Air enters each finger actuator of a therapy glove through this fitting, which also passes the actuator's force, 17 N pushing and 8 N pulling, to a plastic anchor on the hand. The anchor has a wall 1.5 mm thick with a 4.1 mm seat, open to one side through a 3.2 mm catch that springs, and a sideways opening of 10.3 mm in front of it. Taking the wall's front face as datum, a silicone cuff with an 8.6 mm bore, 1.2 mm wall and 4 mm length begins 1 mm ahead and is clamped by a brass ring, 2.5 mm wide and crimped to a 10.4 mm bore, while soft tube of 6 by 3.5 mm arrives from behind. Sweat reaches it, and 100,000 a year are needed.

The fitting joins two soft ends and is held between them by the anchor's wall. A 3.9 mm stem snaps sideways into the seat. In front of the wall a 10 mm collar takes the 17 N push and still passes the 10.3 mm opening. Behind it a 6.4 mm flange takes the 8 N pull, with 0.2 mm of play.

The front spigot is 8.6 mm, to fill the cuff, with a 9.3 mm barb at its end. The ring sits between barb and collar and squeezes the cuff's wall from 1.2 to 0.9 mm, so the cuff can't slide over the barb. The rear barb is 4.4 mm, for tube with a 3.5 mm bore.

I mould it in acetal, which stands the steady squeeze of the crimp and hardly swells with sweat. The mould splits along the axis, and one stepped pin cores the bore: about 5.6 mm in the spigot, which keeps its wall at 1.5 mm, and 2.2 mm behind, tapering slightly so that the pin draws.

The model, in FreeCAD:

```python
"""Inlet nipple. Collar and flange lie on either side of the base anchor's wall, against pressure and against suction. The bellows' cuff is crimped behind its large barb."""

import math
import FreeCAD as App
import Part
from FreeCAD import Vector

bellows_bore = 8.6
socket_l, spigot_l, spigot_barb_d, spigot_tip_d, spigot_cone = 4, 4.4, 9.3, 8.2, 1.5  # its cuff, and the barb in it
clip_l = 6.5
air_bore = 2.2
barb_stem_d, barb_d, barb_tip_d, barb_cone = 3.9, 4.4, 3.6, 2.5
collar_d, collar_t, flange_d, nipple_end, nipple_tube = 10, 1, 6.4, -9.5, -4.5
nipple_wall = 1.5
nipple_play = 0.2
collar_y = clip_l / 2 - socket_l - collar_t  # the nipple's collar bears here on the base anchor


def barb(root, tip):
    """The outline (radius, y) of a hose barb."""
    cone = tip - math.copysign(barb_cone, tip - root)
    return [(barb_stem_d / 2, root), (barb_stem_d / 2, cone), (barb_d / 2, cone), (barb_tip_d / 2, tip)]


nipple_mouth, collar_front, flange_front = collar_y + collar_t + spigot_l, collar_y + collar_t, -clip_l / 2 - nipple_play
nipple_skin = [
    (spigot_tip_d / 2, nipple_mouth), (spigot_barb_d / 2, nipple_mouth - spigot_cone), (bellows_bore / 2, nipple_mouth - spigot_cone),
    (bellows_bore / 2, collar_front), (collar_d / 2, collar_front), (collar_d / 2, collar_y),
    (barb_stem_d / 2, collar_y), (barb_stem_d / 2, flange_front), (flange_d / 2, flange_front), (flange_d / 2, nipple_tube), *barb(nipple_tube, nipple_end),
]
nipple_room = [
    (bellows_bore / 2 - nipple_wall, nipple_mouth), (bellows_bore / 2 - nipple_wall - 0.1, collar_y + nipple_wall + 1),
    (air_bore / 2, collar_y + nipple_wall - 0.3), (air_bore / 2 - 0.1, nipple_end),
]

outline = [Vector(r, y, 0) for r, y in nipple_skin + nipple_room[::-1]]
profile = Part.Face(Part.makePolygon(outline + outline[:1]))
nipple = profile.revolve(Vector(0, 0, 0), Vector(0, 1, 0), 360)

result = nipple
Part.show(result)
```
